Inside a glovebox's electrical cabinet a 2.5 mm mounting plate stands 12 mm off the back wall of 1.5 mm steel sheet, and on one leg of the stand a cable trunking with a 1.5 mm base stands equally far off the 3 mm steel tube. This part forms each fixing point, four for the plate and two for the trunking, and takes an M6 x 12 screw from the front, whose tip must not reach the wall behind. The loaded plate weighs about 12 kg, or 30 N a point, and jolts of the rolling trolley can treble that; 1800 are needed a year.

All six points need the same 12 mm stand-off and the same screw, so one plain round piece serves for both jobs. It is cut from 14 mm bright S235 bar on the lathe, tapped M6 right through, and welded to the wall, which is of steel too. Coating follows the welding.

The screw loses 2.5 mm in the plate or 1.5 mm in the trunking. It then fills 9.5 or 10.5 mm of thread and ends at least 1.5 mm short of the wall, which stays unpierced.

The 14 mm diameter leaves 4 mm of metal round the thread. A jolt of 90 N at the plate, 13 mm from the wall, gives 1200 N mm on about 260 mm³, or 5 MPa, so strength does not set the size. Both ends are alike, so the piece cannot be welded on the wrong way round.

The model, in build123d:

```python
"""Tapped boss."""

from build123d import *

BOSS_D = 14
BOSS_H = 12


def outline(points):
    """A sketch through corners (x, y) or (x, y, radius); a negative radius is a chamfer."""
    with BuildSketch() as sketch:
        with BuildLine():
            Polyline(*[p[:2] for p in points], close=True)
        make_face()
        for p in points:
            if len(p) > 2 and p[2]:
                (fillet if p[2] > 0 else chamfer)(sketch.vertices().sort_by_distance((p[0], p[1], 0))[0], abs(p[2]))
    return sketch.sketch


def turned(profile, on=Location(), mode=Mode.ADD):
    """A profile of (r, z) revolved about z of a place."""
    revolve(on * (Plane.XZ * outline(profile)), Axis(on.position, Plane(on).z_dir), mode=mode)


def steps(*rows, bore=0):
    """The profile of a shaft from z = rows[0] through lands (diameter, up to z)."""
    z, profile = rows[0], [(bore / 2, rows[0])]
    for d, end in rows[1:]:
        profile += [(d / 2, z), (d / 2, end)]
        z = end
    return profile + [(bore / 2, z)]


d = BOSS_D
high = BOSS_H
bore = 6

with BuildPart() as part:
    turned(steps(0, (d, high), bore=bore))

result = part.part
```
